Under each rotor motor of a spraying drone, a bowl covers the end of the arm and carries the spray rod. Datum: x outward from the rotor axis, z up from the arm's axis.

- Four M4 posts end at z = −37.5, at (52, ±22) and (−52, ±34).
- The cover above begins at z = 23. It is 148 mm wide and ends at x = 73.
- The arm's clamp leaves inboard, 54 mm wide and down to z = −26. Inside, its lugs reach z = −36. A deck 84 mm wide lies above z = 22.5.
- The rod's funnel lies against the underside, held by 3.9 mm screws from inside at (−44, ±14) and (33, ±12). The rod carries about 0.4 kg and reaches 300 mm below, where crops knock it.
- A 10 mm hose passes at (56, 0), a cable at the centre, and an antenna with a 6.5 mm stem at (40, 35).
- Spray and sun. 800 a year.

A thin shell with many holes, 800 times a year, is a moulding. PA6-GF30 gives it the stiffness to hold the rod.

The floor is 2.5 mm thick and the sides much the same. The floor rests against the ends of the posts, so its top is at z = −37.5 and clears the lugs by 1.5 mm. From there the sides flare up to the rim, which follows the cover above; the flare also releases the bowl from its mould. A notch at the inboard end lets the clamp out, and a relief near the rim clears the deck.

A knock on the long rod tries to bend the floor. Two ribs, 12 mm high, cross it at x = −38 and 27, near the funnel's screws, and carry the load to the side walls. They taper from 2 to 1.5 mm.

All holes pierce the floor along the mould's opening direction, so no slides are needed for them.

A 6 mm hole at (−90, 20), clear of the lugs and the funnel, drains the floor behind the inboard rib. The other holes there are all filled by screws, and without the drain, spray that gets in past the clamp would stand round the lugs, up to 9 mm deep, before it ran out over the notch's lower edge.

The part in FreeCAD (millimetres):

```python
"""Pod bowl."""

import math
import FreeCAD as App
import Part
from FreeCAD import Vector

CLEARANCE = {3: 3.4, 4: 4.5, 5: 5.5, 6: 6.6, 8: 9}
DECK_Z = 30
DECK_T = 7.5
DECK_HALF = 42
POSTS, POST_L = ((52, 22), (52, -22), (-52, 34), (-52, -34)), 60
WALL = 2.5
BOWL_RIM, BOWL_WAIST, BOWL_FLOOR = 23, -12, DECK_Z - DECK_T - POST_L - WALL
BOWL_TOP = ((73, 29, 16), (30, 74, 16), (-40, 74, 16), (-70, 51, 8), (-126, 49, 10))  # one side; corners with their radii
BOWL_BOTTOM = ((64, 26, 14), (28, 58, 14), (-36, 58, 14), (-64, 42, 8), (-106, 31, 8))
POD_HOSE, ANTENNA_AT, BOWL_RIBS, RIB_H = (56, 0), (40, 35), (-38, 27), 12
DRAIN_AT, DRAIN_D = (-90, 20), 6  # behind the inboard rib, where screws fill all other holes
FUNNEL_SCREWS = ((-44, 14), (-44, -14), (33, 12), (33, -12))
UP = Vector(0, 0, 1)


def outline(points, z=0):
    """A closed wire at height z through corners (x, y) or (x, y, radius)."""
    spots, runs = [Vector(p[0], p[1], z) for p in points], []
    for k, (p, here) in enumerate(zip(points, spots)):
        r = p[2] if len(p) > 2 else 0
        if not r:
            runs.append((here,))
            continue
        a = (spots[k - 1] - here).normalize()
        b = (spots[(k + 1) % len(spots)] - here).normalize()
        half = a.getAngle(b) / 2
        middle = (a + b).normalize()
        runs.append((here + a * (r / math.tan(half)), here + middle * (r / math.sin(half) - r), here + b * (r / math.tan(half))))
    edges = []
    for run, after in zip(runs, runs[1:] + runs[:1]):
        if len(run) == 3:
            edges.append(Part.Arc(*run).toShape())
        if (after[0] - run[-1]).Length > 1e-6:
            edges.append(Part.LineSegment(run[-1], after[0]).toShape())
    return Part.Wire(edges)


def oblong(x0, x1, y0, y1):
    return ((x0, y0), (x1, y0), (x1, y1), (x0, y1))


def both_sides(half):
    """The whole outline of a shape that is symmetric about x."""
    return (*half, *((p[0], -p[1], *p[2:]) for p in reversed(half)))


def inset(points, by):
    """An anticlockwise outline with its sides moved inward."""
    moved = []
    for k, (x, y, r) in enumerate(points):
        here = Vector(x, y, 0)
        a = (here - Vector(*points[k - 1][:2])).normalize()
        b = (Vector(*points[(k + 1) % len(points)][:2]) - here).normalize()
        spot = here + UP.cross(a + b) * (by / (1 + a.dot(b)))
        moved.append((spot.x, spot.y, max(r - math.copysign(1, a.cross(b).z) * by, 1)))
    return tuple(moved)


def holes(spots, d, z0, z1):
    return [Part.makeCylinder(d / 2, z1 - z0, Vector(x, y, z0)) for x, y in spots]


def lofted(*levels):
    """Straight flanks between outlines, each given with its height."""
    return Part.makeLoft([outline(points, z) for z, points in levels], True, True)


O = [(0, 0)]
DECK_UNDER = DECK_Z - DECK_T


def bowl_body(wall=0):
    top, bottom = both_sides(BOWL_TOP), both_sides(BOWL_BOTTOM)
    return lofted((BOWL_FLOOR + wall, inset(bottom, 0.6 * wall)), (BOWL_WAIST, inset(top, 2 + wall)), (BOWL_RIM + wall, inset(top, wall)))


def bowl_notch():
    """Where the mount's clamp leaves the bowl."""
    notch = Part.Face(outline(((-31, 40), (-28.5, -28.5, 17), (28.5, -28.5, 17), (31, 40)))).extrude(Vector(0, 0, 40))
    # x along y, y along z
    notch.Placement = App.Placement(Vector(-140, 0, 0), App.Rotation(Vector(1, 1, 1), 120))
    return notch


def deck_relief():
    return Part.makeBox(80, 2 * DECK_HALF + 2, DECK_T, Vector(-140, -DECK_HALF - 1, DECK_UNDER - 0.5))


bowl = bowl_body().cut(bowl_body(WALL))
bowl = bowl.cut(bowl_notch()).cut(deck_relief())
for x in BOWL_RIBS:  # carry a knock on the rod out to the walls
    rib = lofted(*((BOWL_FLOOR + WALL + z, oblong(x - half, x + half, -80, 80)) for z, half in ((-1, 1), (RIB_H, 0.75))))
    bowl = bowl.fuse(rib.common(bowl_body(WALL / 2))).removeSplitter()
for spots, d in ((POSTS + FUNNEL_SCREWS, CLEARANCE[4]), (O, 16), ([POD_HOSE], 13), ([ANTENNA_AT], 6.5), ([DRAIN_AT], DRAIN_D)):
    for hole in holes(spots, d, BOWL_FLOOR, BOWL_FLOOR + WALL):
        bowl = bowl.cut(hole)

result = bowl
Part.show(result)
```
